Drivers of up to 120 kg step into the footwell of a floor scrubber with wet shoes. The floor there is a smooth aluminium plate, and it needs a surface that grips. With x back from the nose and y from the centreline:

1. The pedal's base ends at x 257, and the seat box starts at x 463.
2. The plate reaches 300 mm to each side at the pedal, and 340 mm at the seat box.
3. Four plugs with 20 mm heads, at x 227 and 301, y ±37, are pulled for service and must stay uncovered.
4. Toes must not catch: at most 6 mm high, and it may not slide or curl.
5. Water and detergent must be able to run off the tread.
6. 500 a year, one to a machine.

Grip in the wet comes from edges with room for water between them. I press the mat from EPDM, which stands detergent, in a simple two-plate mould, and glue it down over its whole underside.

It covers x 262 to 456 and 292 mm to each side, with 5 mm to spare at the pedal and 7 mm at the seat box. Beside it a strip of the plate stays bare, 8 mm wide in front and 48 mm at the rear. This is a miss: drivers step in from the side, and the tip or heel of a wet shoe can bear on smooth aluminium there. The mat's sides must follow the plate's edge, 8 mm inside it, from 292 mm in front to 332 mm at the rear; four more ribs then fit on each side. The front plugs lie ahead of the mat. For the rear pair its front edge has a notch 112 mm wide and 56 mm deep, which clears their heads by at least 7 mm. All corners have a 14 mm radius, so there is no sharp tip to lift.

The base is 3 mm thick. On it stand 72 ribs, each 30 × 6 mm and 1.5 mm high, on a 34 mm grid. Neighbours are turned 90° to each other at 45° to the driving direction, so a shoe meets edges whichever way it slides, and water finds gaps between them. The whole mat is 4.5 mm high.

The model, in CadQuery:

```python
"""Tread mat. The origin lies under its middle, on the plate's top face: x = 359 from the nose, on the centreline."""

import cadquery as cq

MAT_NOTCH = (318, 56)
MAT_X, MAT_Y, MAT_T, RIB, RIB_PITCH = (262, 456), 292, 3, (30, 6, 1.5), 34  # the mat and the ribs of its tread


def make_tread_mat():
    half, (length, width, high), (notch, side) = (MAT_X[1] - MAT_X[0]) / 2, RIB, (MAT_NOTCH[0] - sum(MAT_X) / 2, MAT_NOTCH[1])
    ribs = [(RIB_PITCH * (i - 2), RIB_PITCH * (j - 7.5), 45 + 90 * ((i + j) % 2)) for i in range(5) for j in range(16)]
    ribs = [(x, y, turn) for x, y, turn in ribs if x > notch + length / 2 or abs(y) > side + length / 2]
    mat = (
        cq.Workplane("XY")
        .rect(2 * half, 2 * MAT_Y)
        .extrude(MAT_T)
        .cut(cq.Workplane("XY").center((notch - half) / 2, 0).rect(notch + half, 2 * side).extrude(MAT_T))
        .edges("|Z")
        .fillet(14)
    )
    for angle in (45, 135):
        mat = mat.union(
            cq.Workplane("XY", origin=(0, 0, MAT_T))
            .pushPoints([(x, y) for x, y, turn in ribs if turn == angle])
            .slot2D(length, width, angle)
            .extrude(high)
        )
    return mat


result = make_tread_mat()
```
